- Two of these stand on either side of a foot and form the fork that carries an arm's shoulder pin.
- Datum: x across the plate, z up from the deck. The foot's side face spans x -35 to 42, z 2 to 28.
- Shoulder pin: 15 mm, at (12, 246), level in both cheeks.
- In the foot: M5 threads at (0, 9), (35, 9), (35, 21), and 5 mm dowels at (-10, 9) and (24, 9).
- A spacer between the cheeks has an M5 thread at (35, 184).
- A cover screws on from outside with M3 at x -7 and 23, z 22 and 160. It lies 4.5 off the cheek.
- A stop button's body and its 20 mm nut need room at (-3, 140).
- A cylinder beside the mid-plane loads the pin with up to 2,300 N upward, 70 % of it on one cheek.
- Quantity: 100 a year.

The worse-loaded cheek takes 1,600 N. On a 15 mm pin in 6 mm plate that is 18 MPa of bearing pressure, so 6061 plate is strong enough and the real task is accuracy.

The pin stands 237 above the dowels, which are 34 apart. An error of 0.02 between them grows to 0.14 at the pin. So the laser cuts only the outline and the two large openings. All smaller holes are then drilled and reamed in one set-up on the mill, with the dowel holes H7 and placed within a circle of 0.02.

The plate is 66 wide and narrows at the top to a nose of radius 14 round the pin. A window of 34 x 78 takes out weight and leaves 16 on each side. A 23 mm hole clears the stop button and its nut. Both cheeks are cut alike, so the hole is there on either side. The cover's M3 screws thread straight into the plate.

The model, in CadQuery:

```python
"""Cheek. One side of the fork; x and y of the plate are the column's x and z"""

import cadquery as cq

SHOULDER_X, SHOULDER_Z = 12, 246  # from the swivel axis and the top of the deck
NIP = 0.02  # on the bore, so that the cheek slips over the foot's dowels
DOWEL_D = 5
COLUMN_SCREWS = [(x, z) for x in (-7, 23) for z in (22, 160)]
STOP_BUTTON = (-3, 140)
FOOT_Z = 2
FOOT_X = (-40, 42)
CHEEK_T, CHEEK_FRONT, CHEEK_NOSE = 6, -24, 14
CHEEK_SCREWS = [(0, 9), (35, 9), (35, 21)]
CHEEK_DOWELS = [(24, 9), (-10, 9)]
SPACER_AT = (35, 184)
SHOULDER_PIN_D = 15
CLEARANCE = {3: 3.4, 4: 4.5, 5: 5.5, 6: 6.6}


def cheek_plate():
    back = FOOT_X[1]
    plate = (
        cq.Workplane("XY")
        .polyline([
            (CHEEK_FRONT, FOOT_Z),
            (back, FOOT_Z),
            (back, 222),
            (SHOULDER_X + 1, SHOULDER_Z + 1.9 * CHEEK_NOSE),
            (CHEEK_FRONT, 210),
        ])
        .close()
        .extrude(CHEEK_T)
        .edges("|Z").edges(">Y").fillet(CHEEK_NOSE)
    )
    window = (
        cq.Workplane("XY")
        .center(9, 78)
        .rect(34, 78)
        .extrude(CHEEK_T)
        .edges("|Z").fillet(10)
    )
    return plate.cut(window)


cheek = (
    cheek_plate()
    .faces(">Z").workplane(origin=(0, 0, CHEEK_T))
    .pushPoints([STOP_BUTTON]).hole(2 * 11.5)
    .pushPoints(CHEEK_SCREWS + [SPACER_AT]).hole(CLEARANCE[5])
    .pushPoints([(SHOULDER_X, SHOULDER_Z)]).hole(SHOULDER_PIN_D)
    .pushPoints(CHEEK_DOWELS).hole(DOWEL_D + NIP)
    .pushPoints(COLUMN_SCREWS).hole(2 * 1.5)
)

result = cheek
```
